- The fixed gear of a cycloidal joint drive with 90 N m at its output; the ring itself reacts 93 N m.
- Datum: rim face of the motor housing below, z = 0. The housing's pilot, 75.95 mm in diameter, rises to z = 1.5.
- The cover ring above has a pilot of 75.95 with its face at z = 13.5, and a rim at z = 15. In two of a robot's ten drives its rim lies at 14.8, faced to suit.
- Thirty hardened rollers, 4 × 11.8 mm, stand on a 66 circle. They must turn freely, and stay in place before the gear discs are fitted.
- The discs sweep a circle of 65.0 mm.
- Six M3 screws (at 0°, 60° and so on) and two 3 mm dowels (at 90° and 270°) run through on an 82 circle. The dowels carry the torque.
- The drive must enter a bore of 88.6.
- Runs in grease; 400 a year.

Two limits fix the bore. The discs sweep 65.0 mm, and the rollers must not fall inward. At 65.2 mm the discs pass with 0.1 mm all round, and each pocket reaches 0.4 mm past its roller's middle. The pocket's mouth is then 2 × √(2.005² − 0.4²) = 3.93 mm, just too narrow for a 4 mm roller.

The ring is turned from 7075-T6 tube. The pockets are reamed through on the mill at 4.01 mm, which leaves the rollers 0.01 mm to turn.

A 76 mm register at each end centres the neighbours. At the bottom only the outer rim bears, and at the top only the inner face. The other face of each pair stands back 0.2 mm, so a joint rests on two steps only where the cover ring's rim is faced to suit.

Each dowel takes 93 / 0.082 = 1.13 kN. Over 3 × 14.8 mm that is 26 MPa in the aluminium.

CAD program (build123d, mm):

```python
"""Medium roller ring. Here z = 0 is the face on which the drive seats; the brief's datum, the motor housing's rim, lies at z = -21."""

import math
from dataclasses import dataclass
from build123d import *

CLEARANCE_HOLE = {2.5: 2.9, 3: 3.4, 4: 4.5, 5: 5.5, 6: 6.6, 8: 9}  # ISO 273, medium
LEAD_IN = 0.4
SEAT_TIGHT = 0.015  # comes off the bore for a bearing, a bush or a dowel; twice for a dowel that nothing else holds
RELIEF = 0.2  # keeps the second of two faces from bearing


@dataclass(frozen=True)
class Actuator:
    """A cycloidal actuator along z. Its case seats on z = 0, its output looks up, its motor lies below."""

    name: str
    case: float  # outside diameter
    count: int  # screws in the case's circle and in the output's
    case_circle: float
    case_screw: tuple  # thread, length; class 12.9
    case_dowel: tuple  # diameter, length
    out_circle: float
    out_screw: float
    stator: tuple  # bore, outside, stack
    winding: float  # how far the end turns stand out
    main_bearing: tuple  # bore, outside, width
    cam_bearing: tuple  # its caged rollers run on the eccentric and in the disc
    crank_bearing: tuple
    roller_circle: float
    roller: float
    throw: float  # of the eccentrics
    pin_circle: float
    pin: float  # the carrier's pins
    sleeve: float  # turns on each pin, and rolls in the discs' windows
    boss: tuple  # diameter and top of the carrier's pilot for the flange
    mount: float  # thickness of the link's ring
    board: float  # diameter of the driver
    socket_mouth: float  # from the axis to the mouths of the driver's sockets
    terminal: float  # the stator's three phase pins
    motor: tuple  # rated and peak torque
    peak: float  # at the output; the driver's current limit sets it
    speed: float
    pilot: float = 3  # the main bearing stands so far out of the case, and centres it
    pinch: float = RELIEF  # the case stops so far short of the link
    root: float = 0.4  # radius at the foot of the carrier's lip, under the corner of the main bearing
    cap: float = 9  # height of the rear cap
    bay: float = 16  # half the width of its opening for the plugs
    sealed: bool = True  # the main bearing has seals of its own
    variant: str = ""
    own: tuple = ()  # the pieces in which a variant differs

    def piece(self, name):
        return f"{self.variant if name in self.own else self.name} {name}"

    @property
    def rated(self):
        return math.floor(self.motor[0] * LOBES * EFFICIENCY)

    @property
    def matched(self):
        """Its bearing seat is faced to suit bearing, roller ring and link, within 0.01."""
        return self.pinch < RELIEF

    @property
    def lip(self):
        """The shoulders under the main bearing."""
        return self.pilot - 0.5

    @property
    def carrier_top(self):
        return self.pilot - 1

    @property
    def pin_window(self):
        return self.sleeve + 2 * self.throw + WINDOW_PLAY

    @property
    def out(self):
        """The face of the output flange."""
        return self.mount + RUNNING_GAP

    @property
    def gear_top(self):
        return self.pilot - self.main_bearing[2] - self.lip

    @property
    def gear_foot(self):
        return self.gear_top - 2 * self.cam_bearing[2] - 4 * DISC_GAP

    @property
    def stack_top(self):
        return self.gear_foot - BULKHEAD - 0.5 - self.winding

    @property
    def stack_foot(self):
        return self.stack_top - self.stator[2]

    @property
    def housing_foot(self):
        return self.stack_foot - self.winding - 2.5

    @property
    def back(self):
        return self.housing_foot - self.cap

    @property
    def flange(self):
        """Diameter of the shoulders at the main bearing's inner ring."""
        return self.main_bearing[0] + round((self.main_bearing[1] - self.main_bearing[0]) / 4)

    @property
    def window(self):
        """Bore of the lips at the main bearing's outer ring."""
        return self.main_bearing[1] - 4

    @property
    def ring(self):
        """Outside diameter of the link's ring."""
        return self.case + 5

    @property
    def hub_seat(self):
        return self.crank_bearing[0] - 1

    @property
    def crank_collar(self):
        """Between the eccentrics; it centres the shim."""
        return math.ceil(self.cam_bearing[0] + 2 * self.throw) + 0.8

    @property
    def board_circle(self):
        return self.board - 7

    @property
    def winding_circle(self):
        return (self.stator[0] + self.stator[1]) / 2 - 1

    @property
    def phase_pins(self):
        """Where the winding's three pins enter the driver, as the driver sees them."""
        columns = [14 * k - 3.5 if self.board > 60 else 10 * k - 2.8 for k in (-1, 0, 1)]
        return [(x, math.sqrt(self.winding_circle**2 / 4 - x**2)) for x in columns]

    @property
    def probe_pins(self):
        """The thermistor's two pins."""
        x, y = polar(self.winding_circle / 2, PROBE_ANGLE)
        return [(x, y + way * PROBE_PITCH / 2) for way in (-1, 1)]

    @property
    def terminals(self):
        return (self.phase_pins, self.terminal), (self.probe_pins, PROBE_PIN)


ROLLERS = 30
LOBES = ROLLERS - 1  # the ratio
EFFICIENCY = 0.85  # with the gear room a third full of EP grease, NLGI 1
POCKET_PLAY = 0.01
WINDOW_PLAY = 0.01
POCKET_LIP = 0.4  # a pocket reaches so far past the middle of its roller
BULKHEAD = 3
REGISTER = 1.5
DISC_GAP = 0.5
RUNNING_GAP = 1.5
PROBE_PIN, PROBE_PITCH, PROBE_ANGLE = 0.6, 2.5, 157
MEDIUM = Actuator(
    "Medium", case=88, count=6, case_circle=82, case_screw=(3, 30), case_dowel=(3, 28), out_circle=36, out_screw=5,
    stator=(54, 76, 18), winding=3, main_bearing=(50, 66, 8), cam_bearing=(17, 24, 5), crank_bearing=(12, 28, 8),
    roller_circle=66, roller=4, throw=0.75, pin_circle=40, pin=7, sleeve=9, boss=(28, 5.5), mount=6.5,
    board=72, socket_mouth=33, terminal=1.5, motor=(1.8, 5.3), peak=90, speed=600,
)


def polar(radius, degrees):
    return radius * math.cos(math.radians(degrees)), radius * math.sin(math.radians(degrees))


def bolt_circle(diameter, count, start=0, centre=(0, 0)):
    return [tuple(c + p for c, p in zip(centre, polar(diameter / 2, start + 360 * k / count))) for k in range(count)]


def case_holes(size, centre=(0, 0)):
    return bolt_circle(size.case_circle, size.count, 45 * (size.count == 4), centre)


def case_dowels(size):
    return bolt_circle(size.case_circle, 2, 90)


def level(z):
    return Plane.XY.offset(z)


def turned(*points):
    """Half the section of a round piece, from (diameter, z) or (diameter, z, chamfer) points."""
    corners = [Vector(p[0] / 2, p[1]) for p in points]
    outline = []
    for p, before, corner, after in zip(points, corners[-1:] + corners, corners, corners[1:] + corners):
        outline += [corner + (q - corner).normalized() * p[2] for q in (before, after)] if len(p) > 2 else [corner]
    with BuildSketch(Plane.XZ, mode=Mode.PRIVATE) as section:
        Polygon(*outline, align=None)
    return section.sketch


def discs(plane, diameter, places=((0, 0),), bore=0):
    with BuildSketch(plane, mode=Mode.PRIVATE) as sketch:
        with Locations(*places):
            Circle(diameter / 2)
            if bore:
                Circle(bore / 2, mode=Mode.SUBTRACT)
    return sketch.sketch


def cut(sketch, depth, both=False):
    extrude(sketch, amount=depth, both=both, mode=Mode.SUBTRACT)


def drill(plane, places, diameter, depth):
    cut(discs(plane, diameter, places), depth)


def ring_rollers(size):
    return bolt_circle(size.roller_circle, ROLLERS, 90)


size = MEDIUM

top, foot, register = size.gear_top, size.gear_foot, size.stator[1]
bore, rim = size.roller_circle - 2 * POCKET_LIP, size.gear_top + REGISTER - RELIEF
with BuildPart() as ring:
    revolve(turned(
        (bore, foot + RELIEF), (register, foot + RELIEF), (register, foot - REGISTER), (size.case, foot - REGISTER, LEAD_IN),
        (size.case, rim, LEAD_IN), (register, rim), (register, top), (bore, top),
    ))
    drill(level(top), ring_rollers(size), size.roller + POCKET_PLAY, foot - top)
    drill(Plane.XY, case_holes(size), CLEARANCE_HOLE[size.case_screw[0]], foot - REGISTER)
    drill(Plane.XY, case_dowels(size), size.case_dowel[0] - SEAT_TIGHT, foot - REGISTER)

result = ring.part
```
